A robot's battery tube is opened on a boat between dives, and nobody wants loose screws there. This part carries an end cap and seals it in the tube. Two per robot, 80 a year.

Datum: the tube's end face.
- Tube: 88.9 outside. Its mouth is 80.8 across for 6 mm, then tapers over 3.4 mm to a 79 H8 bore. In the mouth, 3 mm deep, is a groove 83 across and 2.2 wide; a 2 mm nylon cord is threaded in there from outside.
- The cap seats 12 outside the datum, with a centring step of 61.8 by 2 and six M3 screws on 81.
- The battery begins 30 inside the datum, with a 3 mm foam ring on its end to be lightly squeezed.
- 30 bar outside; up to 0.3 bar inside.
- It must come out by hand with a simple lever. Salt water.

The cord can lock this part if half of it lies in the tube and half in here. I turn a matching groove, 78.6 across at its root, in a collar that fills the tube's mouth. At 0.3 bar inside, the flange pushes out with 0.03 × π × 39.5² = 147 N, spread along almost the whole circle of cord.

Behind the collar, a 78.85 spigot goes into the bore with two 3.5 mm O-rings at 20% squeeze. On the spigot they measure about 80.4, so they pass the 80.8 mouth without being cut by its groove. The spigot ends 28 deep, which squeezes the battery's foam from 3 to 2.

The lip is 89 across and 12 thick. It takes the outside pressure, 15 kN, on the tube's end, and has blind M3 threads and a face seal for the cap. Two notches under it take the lever. The bore is 62 at the cap and opens to 68 inside. It is 6061-T6, anodised.

CAD program (CadQuery, mm):

```python
"""Power flange. z = 0 is the face that the cap seats on; the tube's end face, the brief's datum, is at z = -12, and the spigot points toward -z."""

import math
import cadquery as cq

PITCH = {2: 0.4, 2.5: 0.45, 3: 0.5, 4: 0.7, 5: 0.8, 6: 1, 10: 1, 14: 1, 24: 1.5}  # from M10 on, fine threads
TAP_DRILL = {2: 1.6, 2.5: 2.05, 3: 2.5, 4: 3.3, 5: 4.2, 10: 9}
DRILL_POINT = 118
POWER = dict(od=89, seat=79, mouth=6, way=62, relief=68, pcd=81, face_ring=68)
LIP = 12
SPIGOT = 22
SPIGOT_PLAY = 0.15
BREAK = 0.5
PRY, PRY_R, PRY_LAND = (10, 2), 3.2, 1.5  # two notches in each flange's lip take a lever
LOCK_GROOVE = 2.2
LEAD_IN = (0.9, 3.4)  # 15 degrees, opening wider than the O-rings
GROOVE_W = 4.6
GROOVE_H = 2.8
GROOVES_Z = (-18, -26.5)
FACE_CORD, FACE_GROOVE_W, FACE_GROOVE_H = 2, 2.8, 1.55  # face seal
CAP_SCREW_ANGLES, CLIP_SCREW_ANGLES, CAP_THREAD = (30, 90, 150), (210, 270, 330), 8


def polar(radius, angle):
    return radius * math.cos(math.radians(angle)), radius * math.sin(math.radians(angle))


def revolved(*corners):
    """Half a section through (radius, z) corners, revolved about z."""
    return cq.Workplane("XZ").polyline(corners).close().revolve(360, (0, 0, 0), (0, 1, 0))


def point_length(drill):
    return drill / 2 / math.tan(math.radians(DRILL_POINT / 2))


def drill_depth(size, thread):
    """A blind tapped hole is drilled three pitches past its thread."""
    return thread + 3 * PITCH[size]


def tapped(size, thread):
    """The room of a blind tapped hole that goes down from z = 0."""
    r, deep = TAP_DRILL[size] / 2, drill_depth(size, thread)
    return revolved((0, 0), (size / 2, 0), (size / 2, -thread), (r, -thread), (r, -deep), (0, -deep - point_length(2 * r)))


def spigot_end(housing):
    """z of a flange's inner end, from its sealing face."""
    return -LIP - housing["mouth"] - SPIGOT


def seals_z(housing):
    return [z - housing["mouth"] for z in GROOVES_Z]


def cap_holes(housing, angles=CAP_SCREW_ANGLES + CLIP_SCREW_ANGLES):
    return [polar(housing["pcd"] / 2, a) for a in angles]


def mouth_r(housing):
    """The tube opens wider than the O-rings, so that they pass the locking groove unharmed."""
    return housing["seat"] / 2 + LEAD_IN[0]


def pry_notches(housing):
    return (
        cq.Workplane("XY", origin=(0, 0, -LIP))
        .polarArray(housing["seat"] / 2 + PRY_LAND + PRY[0] / 2, 0, 360, 2)
        .rect(PRY[0], PRY[0])
        .extrude(PRY[1])
        .edges("|Z")
        .fillet(PRY_R)
    )


housing = POWER

r, spigot, way, relief, end = housing["od"] / 2, (housing["seat"] - SPIGOT_PLAY) / 2, housing["way"] / 2, housing["relief"] / 2, spigot_end(housing)
ring, collar, step = (housing["face_ring"] + FACE_CORD) / 2, spigot + LEAD_IN[0], -LIP - housing["mouth"]
neck = [(collar, -LIP), (collar, step + LEAD_IN[0])]
taper = [(relief, way - relief - LIP), (way, -LIP)]
grooves = [(z, GROOVE_W, housing["seat"] / 2 - GROOVE_H) for z in seals_z(housing)]
grooves.append((-LIP - housing["mouth"] / 2, LOCK_GROOVE, mouth_r(housing) - LOCK_GROOVE / 2))

part = revolved(
    (way + BREAK, 0), (r - BREAK, 0), (r, -BREAK), (r, BREAK - LIP), (r - BREAK, -LIP), *neck, (spigot, step), (spigot, end + LEAD_IN[1]),
    (spigot - LEAD_IN[0], end), (relief + BREAK, end), (relief, end + BREAK), *taper, (way, -BREAK),
)
for z, width, root in grooves:
    part = part.cut(cq.Workplane("XY", origin=(0, 0, z)).circle(r).circle(root).extrude(width / 2, both=True))
part = part.cut(
    cq.Workplane("XY").circle(ring + FACE_GROOVE_W / 2).circle(ring - FACE_GROOVE_W / 2).extrude(-FACE_GROOVE_H)
)
part = part.cut(pry_notches(housing))
part = part.cut(cq.Workplane("XY").pushPoints(cap_holes(housing)).eachpoint(tapped(3, CAP_THREAD)))

result = part
```
